The cargo box under a drone is 390 mm wide and 312 mm high, and its front needs a closed wall. Two upright corner angles, with flanges 35 mm wide and 2 mm thick, overlap the wall from outside. Their 5.1 mm holes lie 178 mm either side of the middle, at 27, 80.5, 134, 187.5, 241 and 282 mm above the bottom edge. Floor and lid flanges back the wall from inside and can be set to suit its thickness. A shifting parcel may push on it with 30 N. It gets wet, and every gram costs flight time. One aircraft uses one; 200 are built a year.

Low mass and enough stiffness against a parcel are what count here. I choose phenolic laminate, 1.5 mm thick: about 250 g, roughly half the mass of aluminium sheet of that thickness. It also stands rain.

The angles grip both upright edges and leave a 320 mm span. If they hold the edges firmly, 30 N spread over the panel bows it by about 4 mm, which the box can accept.

The outline is a plain rectangle, 385 x 312 mm. Between the angles' side flanges there are 386 mm, so the panel drops in with 0.5 mm each side. Corners have a 1.5 mm radius. Twelve 5.1 mm holes match the angles. A router cuts outline and holes in one setting, with no tool to pay for.

CAD program (build123d, mm):

```python
"""Box end panel."""

from build123d import *

box_w = 390
box_bottom = 164
box_top = 476
angle_t = 2
panel_t = 1.5
rivet_in, rivet_d = 17, 5
RIVET_PLAY = 0.1
rivet_hole = rivet_d + RIVET_PLAY
rivet_rows = [27 + 53.5 * k for k in range(5)] + [282]
tray_w = box_w - 2 * (angle_t + panel_t)
door_play = 0.5
door_x = box_w / 2 + door_play - rivet_in
box_h = box_top - box_bottom
end_holes, door_holes = ([(s * x, z) for s in (-1, 1) for z in rivet_rows] for x in (box_w / 2 - rivet_in, door_x))
width = tray_w + 2
rivets = end_holes

with BuildPart() as panel:
    with BuildSketch():
        RectangleRounded(width, box_h, 1.5, align=(Align.CENTER, Align.MIN))
        with Locations(*rivets):
            Circle(rivet_hole / 2, mode=Mode.SUBTRACT)
    extrude(amount=panel_t)

result = panel.part
```
